- Recess that holds an emergency stop button in the outer wall of a hotel robot, 132 mm above the floor.
- Datum: the wall's flat land, 57.4 mm across, round a 53.2 mm hole. Depths run inward.
- The wall is ABS. Behind the land it is about 2 mm thick at the top, but only 0.4 mm at the bottom.
- Button: standard 22 mm type for a 22.3 mm hole. Its collar is 29.5 mm across; a 29 mm nut clamps from behind.
- The head is 30 mm across. Its underside stands 20 mm and its face 39 mm above the mounting surface, and it latches after 5 mm.
- Latched, the head must still be proud of everything round it. Released, it may stand out no more than 8 mm from the land.
- Fingers must get round the head to twist it free.
- Pressed by hand or foot with up to 200 N.
- Needed: 2,000 a year, in a white that matches the wall.

Two demands set the depth: the latched head must stay proud, and the free head must not stick out far. With the floor 31.5 mm behind the land, the head stands out 7.5 mm. The rim is 1.8 mm high, so the latched head is still 0.7 mm above it.

The mouth is 49 mm across, which leaves 9.5 mm round the head for fingers. The cup narrows to 42 mm at the floor, and that taper also frees it from the core.

It is moulded in white ABS, which needs no paint and can be welded to an ABS wall. But white alone misses the yellow background that ISO 13850 asks for behind a red emergency stop. So once the cup is welded in, and before the button goes in, thin self-adhesive yellow foil lines its taper and the floor round the collar. Only the rim stays white, to match the wall. Walls and floor are about 2 mm. The weld is ultrasonic. A flat rim would melt unevenly, so its underside has a pointed ridge 0.4 mm high, 55 mm across, that melts into the land.

A foot's 200 N bends the floor between collar and wall to about 17 MPa, well under what ABS bears. The 57 mm rim then presses on the land at about 0.6 MPa, so a kick doesn't load the weld. The land itself is too weak at the bottom: where it is 0.4 mm thick, that pressure bends it to about 50 MPa, more than ABS bears. So the wall's designer is asked for a flat pad behind the land, 62 mm across, that makes it 2 mm thick all round the hole. The pad adds 1.6 mm at the bottom and runs out toward the top. The stress then falls to 50 x (0.4 / 2)² = 2 MPa. The cup narrows behind the land, so it clears the pad if the 53.2 mm hole runs straight through. The cup must not be fitted to a wall without this pad.

The part in CadQuery (millimetres), without its yellow foil:

```python
"""Button cup. The wall's land is at z = 0 and z points outward, so depths are negative."""

import cadquery as cq

BUTTON_SINK = 31.5
WELL_R, WELL_T, WELL_RIM = (24.5, 21), 2, 28.5  # mouth and floor of the button cup, in which fingers grip the head to twist it
RIDGE_R, RIDGE_H = 27.5, 0.4  # the pointed ridge under the rim, which the ultrasonic weld melts into the land


def turned(*profile):
    """A solid of revolution about z, from points (radius, height)."""
    return cq.Workplane("XZ").polyline(profile).close().revolve(360, (0, 0), (0, 1))


floor, (mouth, foot) = -BUTTON_SINK, WELL_R
cup = turned((11.15, floor - WELL_T), (foot + WELL_T - 0.2, floor - WELL_T), (mouth + WELL_T, 0),  # 22.3 hole of IEC 60947-5-1
             (RIDGE_R - RIDGE_H, 0), (RIDGE_R, -RIDGE_H), (RIDGE_R + RIDGE_H, 0), (WELL_RIM, 0), (WELL_RIM - 0.3, 1.8), (mouth + 1.1, 1.8), (mouth, 0.6),
             (foot, floor), (11.15, floor))

result = cup
```
